- Holds an air regulator in a sheet-metal panel, tightened by hand from the front.
- Neck it screws onto: M30 × 1.5 male, coming through a 30.5 mm hole. Measured from the shoulder behind the panel, the thread runs from 2.4 to 11 mm.
- Panel thickness: 2 to 5 mm.
- A knob, 37 mm across, comes down to 11.5 mm above the same shoulder and must not touch the part. A hard pull takes it off for mounting, and it goes back on after the part is tight.
- Clamping force: up to 450 N.
- 0 to 50 °C, with some oil on the fingers.
- Our moulds can't unscrew. We need 100,000 a year.

With the thickest panel, 6.5 mm is left under the knob. I make the ring 5 mm high, which leaves 1.5 mm free and keeps the whole ring on the thread.

The outside is 35 mm. That is less than the knob, and still gives about 210 mm² on the panel round the 30.5 mm hole, so 450 N presses with 2.1 MPa. Glass-filled polyamide carries that easily, doesn't scratch a painted panel and stands oil.

It is moulded with a plain bore of about 28 mm, and the M30 × 1.5 thread is turned afterwards. Oily fingers need grip, so the rim has a straight knurl of 110 grooves, 0.35 mm deep. The grooves run along the axis and the rim has 1 degree of draft, so the ring leaves a simple mould without slides.

The part in FreeCAD (millimetres):

```python
"""Panel nut.

z = 0 is the regulator's underside, and the shoulder behind the panel is at z = 59.5.
The ring is drawn 1.5 mm above the shoulder, without a panel. Its lower face bears on
the panel, so in use it sits 2 to 5 mm above the shoulder.
"""

from math import cos, radians, sin, tan

import FreeCAD as App
import Part
from FreeCAD import Vector

NECK_D = 30
RING_D, RING_Z, RING_H, KNURLS = 35, 61, 5, 110


def polar(r, angle):
    return r * cos(radians(angle)), r * sin(radians(angle))


def lean(length, angle):
    """What a drafted face gains over that length."""
    return length * tan(radians(angle))


def knurl(r, z):
    points = [
        Vector(*polar(r - 0.35 * (k % 2), 180 * k / KNURLS), z)
        for k in range(2 * KNURLS)
    ]
    return Part.makePolygon(points, True)


ring = Part.makeLoft(
    [
        knurl(RING_D / 2, RING_Z),
        knurl(RING_D / 2 - lean(RING_H, 1), RING_Z + RING_H),
    ],
    True,  # solid
    True,  # ruled
)

bore = Part.makeCylinder(NECK_D / 2, RING_H, Vector(0, 0, RING_Z))

result = ring.cut(bore)
Part.show(result)
```
